A 7 kg drone stands on two runners, and I need you to design the runner. Take the front leg as the datum; the rear leg is 175 mm behind it. Each leg is 5 mm thick and 8 mm wide, and ends in a shallow seat hollowed to 12 mm diameter, 1.5 mm deep and open downward, with an M3 thread running straight up from the seat's crown. The M3 x 8 socket screws have 5.5 mm heads and must not touch the ground.

The runner may reach 60 mm beyond either leg. A bad touchdown can put three times the aircraft's weight, 206 N, on one end. It lands on grass, gravel and concrete, often wet with dew. Two per aircraft make 120 a year.

The seats ask for something round of 12 mm, and a tube hides the screw heads inside it. So the runner is 12 x 1 mm tube in 7075, sawn to 281 mm, drilled in a jig and anodised against the dew.

At each leg the upper wall has a 3.4 mm hole for the screw and the lower wall a 6 mm hole that lets its head and the key through. The head then seats on the upper wall, well off the ground.

Those holes are the weakest places. The longer overhang is 54 mm, so 206 N on its end gives 11.1 N m. The drilled section has about 42 mm3 left, which makes 265 MPa against a yield near 500. A softer 6061 tube, at about 275, would have almost nothing in hand. The ends stay open for standard plugs.

CAD program (build123d, mm):

```python
"""Skid. y runs aft, with the front leg at y = -138, and z = 0 is the tube's axis."""

from build123d import *

CUT = Mode.SUBTRACT
BASE = (Align.CENTER, Align.CENTER, Align.MIN)
HANG = (Align.CENTER, Align.CENTER, Align.MAX)
CLEAR = {2: 2.2, 2.5: 2.9, 3: 3.4}  # clearance holes
SKID_Y = (-190, 91)
SKID_D = 12
SKID_WALL = 1
BOW_YS = (-138, 37)
SKID_ACCESS = 6

with BuildPart() as skid:
    with BuildSketch(Plane.XZ.offset(-SKID_Y[1])):
        Circle(SKID_D / 2)
        Circle(SKID_D / 2 - SKID_WALL, mode=CUT)
    extrude(amount=SKID_Y[1] - SKID_Y[0])
    with Locations(*[(0, y, 0) for y in BOW_YS]):  # the screw's head passes the lower wall
        Cylinder(CLEAR[3] / 2, SKID_D, align=BASE, mode=CUT)
        Cylinder(SKID_ACCESS / 2, SKID_D, align=HANG, mode=CUT)

result = skid.part
```
